- Shell of a fused switch hung indoors on overhead busway; 3,000 a year; open in front for the fuses.
- Datums: x from the handle end, y from the duct-side face, z from the underside, in mm.
- Flanged end walls, 199 high, sit inside with outer faces at x 0 and 300, up to y 150.5.
- Insulating collars, 24 x 28, through the back at x/z 53/87.5, 109/107 and 53/126.5.
- Screws, 4.2, through the back into moulded bases: 81/77, 81/137, and x 63, 138, 229, 258 at z 18.5 and 168.5.
- Rear hook's 5 mm rivets: 163/181, 181/181.
- Toggle frame under the top, which closes its own spring's force: M5 screws at x/y 103/80, 103/51, 94/11.
- 3/4 inch conduit through the top at 258/92.
- Earth lug, 14 wide, centred on x 272, must not turn; its body passes z 178.5.
- Carries 6.7 kg and 150 N of handle pull.

The moulded bases, the toggle frame and the conduit mount on the back or the top, so I make back, top and bottom from one sheet with two bends. The U leaves both ends open for the end walls, which are spot welded in before painting.

The sheet is 1.5 mm DC01. The toggle's frame closes its own spring force, so the top need not be plate. A turret punch suits 3,000 a year: it makes the holes and the raised forms in one setting, and changes need only a new program.

The collar openings are 25 x 29 mm, 0.5 mm clear all round. Two of them share a column 39 mm apart, which leaves a 10 mm strip of steel between. Screws into the mouldings pass 4.5 mm holes; the hook's rivets get 5.3 mm, which allows for paint.

Two half-sheared pegs, 0.9 mm high, stand 14.4 mm apart and stop the earth lug turning without piercing the back. The conduit hole is 28.2 mm. The top also has a raised disc, two small knockouts and a rib, each 1 mm high. The disc, 44.5 mm across, is centred on the conduit hole, at y 92, so its flat reaches 22.25 mm from the hole's centre all round. A 3/4 inch locknut, about 35 mm across, needs 17.5 mm. With the disc only 6 mm further forward, the flat would reach 16.25 mm towards the back, and the nut would tilt on the disc's edge inside the box.

The model, in CadQuery:

```python
"""Box. Its underside lies at z = 2.5; y is 0 at the duct-side face and negative towards the open front."""

import cadquery as cq

SHEET, SHEET_R = 1.5, 1  # enclosure steel and its inner bend radius
PLAY, PAINT = 0.2, 0.2  # a painted hole is cut this much larger
LENGTH, HEIGHT, DEPTH = 300, 202, 152
DOOR_GAP = 1
BOTTOM = SHEET + DOOR_GAP
TOP = BOTTOM + HEIGHT
MOUTH = DEPTH - SHEET
CONDUIT, CONDUIT_D = (258, -92), 28.2  # 3/4 inch trade size
RING, RING_D = CONDUIT, 44.5  # centred on the hole, so that the locknut lies flat
KNOCKOUTS, KNOCKOUT_D, FORM_H = [(32, -50), (201, -50)], 9.5, 1
RIB, RIB_W, RIB_L, RIB_R = (52, -90), 9, 53, 4
RIVET_HOLE = 5.1
M5_HOLE = 5.5
TAPPING_HOLE = 4.5
HOOK_PITCH = 200
HOOK_TOP = 193
HOOK_H = 19
REAR_HOOK_RIVETS = [(-19, -HOOK_H / 2), (-37, -HOOK_H / 2)]
BAR_Z = 109.5
BAR_PITCH = 19.5
JAW_COLUMNS = (53, 109)
JAWS = [(JAW_COLUMNS[n % 2], BAR_Z + (n - 1) * BAR_PITCH) for n in range(3)]
COLLAR = (24, 28)
JAW_HOLE = [size + 1 for size in COLLAR]
JAW_MOUNTS = [(81, BAR_Z - 30), (81, BAR_Z + 30)]
PIVOT, FRAME_SCREWS = (103, -80), [(103, -51), (94, -11)]
POLE_Z = 96
LEG_Y, LINE_LEGS, LOAD_LEGS = 75, (63, 138), (229, 258)
STRAP_W = 14
EARTH = (272, 191)
PEG_D, PEG_H = 4, 0.9
PEGS = [(EARTH[0] + side * ((STRAP_W + PEG_D) / 2 + PLAY), EARTH[1] - 10) for side in (-1, 1)]


def legs(xs, middle=0):
    return [(x, middle + y) for x in xs for y in (-LEG_Y, LEG_Y)]


# sheet bent into a U, open at the front and at both ends
body = (
    cq.Workplane("XY")
    .box(LENGTH, MOUTH, HEIGHT, centered=False)
    .translate((0, -MOUTH, BOTTOM))
    .edges("|X and >Y")
    .fillet(SHEET_R + SHEET)
    .faces("<X or >X or <Y")
    .shell(-SHEET)
)

# the knockout ring is embossed
ring = cq.Workplane("XY").moveTo(*RING).circle(RING_D / 2 + FORM_H).extrude(FORM_H, taper=45)
knockouts = cq.Workplane("XY").pushPoints(KNOCKOUTS).circle(KNOCKOUT_D / 2).extrude(FORM_H)
rib_outline = cq.Sketch().rect(RIB_W + 2 * FORM_H, RIB_L + 2 * FORM_H).vertices().fillet(RIB_R + FORM_H)
rib = cq.Workplane("XY", origin=(*RIB, 0)).placeSketch(rib_outline).extrude(FORM_H, taper=45)
for form in (ring, knockouts, rib):
    body = body.union(form.translate((0, 0, TOP))).cut(form.translate((0, 0, TOP - SHEET)))

# half-shears keep the earth lug from turning
pegs = cq.Workplane("XZ").pushPoints(PEGS).circle(PEG_D / 2).extrude(PEG_H)
body = body.union(pegs.translate((0, -SHEET, 0))).cut(pegs)

top = cq.Workplane("XY", origin=(0, 0, TOP))
body = body.cut(top.pushPoints([CONDUIT]).circle(CONDUIT_D / 2).extrude(2 * SHEET, both=True))
body = body.cut(top.pushPoints([PIVOT, *FRAME_SCREWS]).circle(M5_HOLE / 2).extrude(2 * SHEET, both=True))

rear = cq.Workplane("XZ")
jaw_holes = rear.pushPoints(JAWS).rect(*JAW_HOLE).extrude(SHEET).edges("|Y").fillet(2)
tapping_holes = (
    rear.pushPoints(JAW_MOUNTS + legs(LINE_LEGS + LOAD_LEGS, POLE_Z))
    .circle(TAPPING_HOLE / 2)
    .extrude(SHEET)
)
rivet_holes = (
    rear.pushPoints([(HOOK_PITCH + x, HOOK_TOP + z) for x, z in REAR_HOOK_RIVETS])
    .circle((RIVET_HOLE + PAINT) / 2)
    .extrude(SHEET)
)

result = body.cut(jaw_holes).cut(tapping_holes).cut(rivet_holes)
```
